A dark window strip fills a slot along the back of a small drone, and a status lamp inside shines through it. The slot is 46 mm long, 4.2 mm wide at its ends and 4.7 mm in the middle, in a shell 1.1 mm thick. Its line is gently arched and falls by about 1.3 mm from its highest point toward the tail. Under the slot lies an antenna whose top is 2.9 mm below the shell's outer face at the closest place. The strip must look flush, can't be pushed out or in by a thumb, and sees sun and dry air. 100,000 are needed a year.

Light has to pass, so I take polycarbonate with a dark tint, injection moulded: the lamp shows when it is lit and the strip looks black when it isn't.

The strip follows the back's arch and ends 0.02 mm under the surface, with 0.05 mm of play round its edge. It goes in from inside. A flange 6.8 mm wide and 48.4 mm long overlaps the slot by at least 1 mm at the sides and 1.2 mm at the ends. It gives the adhesive its area and stops the strip from coming out; against a thumb from outside the bond holds it.

The flange is 1.25 mm thick and reaches 2.45 mm below the outer face, which leaves about 0.4 mm over the antenna. The mould parts through the flange, so the parting line and the gate are hidden under the shell.

The model, in FreeCAD:

```python
"""Light strip, drawn in its place on the drone: y runs toward the tail, z up, and the shell's outer face lies at z = ridge(y)."""

import math
import FreeCAD as App
import Part
from FreeCAD import Vector

WALL = 1.1
GAP = 0.05  # bond line, and play of pieces that lie still
CROWN = [(-83, 45.7, 18.5, 45.4, 22.1, 43.0), (-72, 47.6, 19.9, 47.0, 23.5, 44.3), (-58, 49.9, 21.8, 48.8, 25.6, 45.5),
         (-47, 51.5, 23.5, 49.9, 28.5, 46.3), (-38, 52.4, 25.5, 50.3, 33.0, 46.0), (-26, 53.2, 26.0, 50.8, 33.5, 46.2),
         (-19, 53.4, 24.5, 51.3, 31.0, 46.8), (-9, 53.5, 19.7, 52.0, 24.7, 46.5), (10, 53.2, 19.4, 51.8, 24.4, 46.3),
         (30, 52.0, 18.7, 50.7, 23.6, 45.5), (46, 50.1, 17.3, 49.0, 22.2, 44.5), (56, 48.1, 16.2, 47.0, 20.9, 43.5),
         (72, 41.8, 14.2, 41.2, 18.8, 38.2)]
STRIP_Y, STRIP_W = (-18.5, 27.5), (4.2, 4.8)  # width at the ends, and in the middle before rounding takes it to 4.7


def both(half):
    """A whole outline from its +x half."""
    return [*half, *((-x, y, r) for x, y, r in reversed(half))]


def outline(corners, z=0.0, inset=0.0):
    """A closed wire through convex, counterclockwise corners (x, y, radius), moved inward by inset."""
    points, bends = [Vector(x, y, z) for x, y, _ in corners], []
    for k, (p, (_, _, r)) in enumerate(zip(points, corners)):
        u = (p - points[k - 1]).normalize()
        v = (points[(k + 1) % len(points)] - p).normalize()
        turn = math.atan2(u.cross(v).z, u.dot(v))
        p = p + Vector(-u.y - v.y, u.x + v.x, 0) * (inset / (1 + math.cos(turn)))
        run = (r - inset) * math.tan(turn / 2)
        start, end = p - u * run, p + v * run
        c = math.cos(turn / 2)
        middle = ((start + end) * 0.5 + p * c) * (1 / (1 + c))
        bends.append((start, middle, end))
    edges = []
    for (start, middle, end), following in zip(bends, bends[1:] + bends[:1]):
        edges.append(Part.Arc(start, middle, end).toShape())
        edges.append(Part.LineSegment(end, following[0]).toShape())
    return Part.Wire(edges)


def slab(corners, bottom, top, inset=0.0):
    """An outline raised from bottom to top."""
    return Part.Face(outline(corners, bottom, inset)).extrude(Vector(0, 0, top - bottom))


def between(rows, s):
    """The row at s, on smooth curves that pass through the rows and never overshoot them."""
    steps = [b[0] - a[0] for a, b in zip(rows, rows[1:])]
    rates = [[(v - u) / h for u, v in zip(a, b)] for a, b, h in zip(rows, rows[1:], steps)]
    slopes = [rates[0], *([2 * p * q / (p + q) if p * q > 0 else 0 for p, q in zip(a, b)] for a, b in zip(rates, rates[1:])), rates[-1]]
    k = min(max(sum(r[0] <= s for r in rows) - 1, 0), len(steps) - 1)
    t, h = (s - rows[k][0]) / steps[k], steps[k]
    return [(1 + 2 * t) * (1 - t) ** 2 * a + t * (1 - t) ** 2 * h * p + t * t * (3 - 2 * t) * b + t * t * (t - 1) * h * q
            for a, b, p, q in zip(rows[k], rows[k + 1], slopes[k], slopes[k + 1])]


def ridge(y):
    return between(CROWN, y)[1]


def strip_plan():
    (y0, y1), (end, mid) = STRIP_Y, STRIP_W
    return both([(end / 2, y0, 0.6), (mid / 2, (y0 + y1) / 2, 700), (end / 2, y1, 0.6)])


def along_ridge(y0, y1, upper, lower, w):
    """A band that follows the ridge, between two depths under it."""
    lines, curves = [], []
    for depth in (upper, lower):
        points = [Vector(-w / 2, y, ridge(y) - depth) for y in (y0 + (y1 - y0) * k / 8 for k in range(9))]
        curve = Part.BSplineCurve()
        curve.interpolate(points)
        lines.append(points)
        curves.append(curve.toShape())
    wire = Part.Wire([curves[0], Part.LineSegment(lines[0][-1], lines[1][-1]).toShape(),
                      curves[1], Part.LineSegment(lines[1][0], lines[0][0]).toShape()])
    return Part.Face(wire).extrude(Vector(w, 0, 0))


def make_light_strip():
    y0, y1 = STRIP_Y
    strip = along_ridge(y0 - 1, y1 + 1, 0.02, WALL + 0.5, 8).common(slab(strip_plan(), 48, 56, GAP))
    flange = along_ridge(y0 - 1.2, y1 + 1.2, WALL + 0.1, WALL + 1.35, STRIP_W[1] + 2)
    return strip.fuse(flange).removeSplitter()


result = make_light_strip()
Part.show(result)
```
